A weight bench stands at the rear on a round cross tube, which must come off for packing. This part joins that tube to the end of the bench's spine.

- The spine is a 50 x 50 mm steel tube, cut square, sloping down to the rear at 23°.
- The cross tube is 60 mm in diameter and lies square to the spine, with its axis on the spine's centreline.
- Two M8 bolts cross the tube parallel to the spine, 50 mm either side of its centreline. Their heads, on 16 mm washers, sit on this part beside the spine.
- The floor pushes up on the cross tube with up to 1,350 N. The tube must not roll or shift on its bolts.
- Indoor use; 4,000 a year.

The tube has to be cradled, so that the bolts only clamp it. I fold a strip of 3 mm S235, laser cut, into a flat back with two wings. The flat suits the square-cut spine, to which it is welded.

Each wing is bent up 80°. The back is sized so that the 60 mm tube touches it and both wings at once, and the wings reach about 3 mm past the line of contact. A right-angled channel would have to match the tube's width exactly; these splayed wings let it settle.

The upward load has about 1,240 N across the spine, taken by the upper wing. Spread evenly over the part's 150 mm length, that gives 1,240 x 22.7 / 225 = 125 MPa at the bend, without counting the bolts' grip. Next to the spine it will be higher, so this needs a load test.

The 150 mm length also puts the 9 mm bolt holes clear of the spine: each washer has 17 mm to the tube's side.

The part in FreeCAD (millimetres):

```python
"""Saddle. The back lies on z = 0, and both wings bear on the stabiliser."""

import FreeCAD as App
import Part
from FreeCAD import Vector
from math import cos, radians, sin, tan

FOOT_TUBE = (60, 1.5)
M8_HOLE = 9
SADDLE_T, SADDLE_WIDTH, SADDLE_BOLTS = 3, 150, (-50, 50)
SADDLE_BEND, SADDLE_WING = 80, 26
SADDLE_BACK = 2 * (FOOT_TUBE[0] / 2 - SADDLE_T) * tan(radians(SADDLE_BEND / 2))


def bend_point(radius, angle):
    """Point on the bend, at an angle from its start on the back."""
    a = radians(angle)
    return Vector(
        SADDLE_BACK / 2 + radius * sin(a),
        -SADDLE_WIDTH / 2,
        2 * SADDLE_T - radius * cos(a),
    )


# The outer bend has a radius of twice the sheet thickness
outer = [bend_point(2 * SADDLE_T, a) for a in (0, SADDLE_BEND / 2, SADDLE_BEND)]
inner = [bend_point(SADDLE_T, a) for a in (SADDLE_BEND, SADDLE_BEND / 2, 0)]
wing = Vector(cos(radians(SADDLE_BEND)), 0, sin(radians(SADDLE_BEND))) * SADDLE_WING
middle_bottom = Vector(0, -SADDLE_WIDTH / 2, 0)
middle_top = Vector(0, -SADDLE_WIDTH / 2, SADDLE_T)

profile = Part.Wire([
    Part.LineSegment(middle_bottom, outer[0]).toShape(),
    Part.Arc(*outer).toShape(),
    Part.LineSegment(outer[2], outer[2] + wing).toShape(),
    Part.LineSegment(outer[2] + wing, inner[0] + wing).toShape(),
    Part.LineSegment(inner[0] + wing, inner[0]).toShape(),
    Part.Arc(*inner).toShape(),
    Part.LineSegment(inner[2], middle_top).toShape(),
    Part.LineSegment(middle_top, middle_bottom).toShape(),
])
half = Part.Face(profile).extrude(Vector(0, SADDLE_WIDTH, 0))
saddle = half.fuse(half.mirror(Vector(0, 0, 0), Vector(1, 0, 0))).removeSplitter()

for y in SADDLE_BOLTS:
    saddle = saddle.cut(Part.makeCylinder(M8_HOLE / 2, SADDLE_T, Vector(0, y, 0)))

result = saddle
Part.show(result)
```
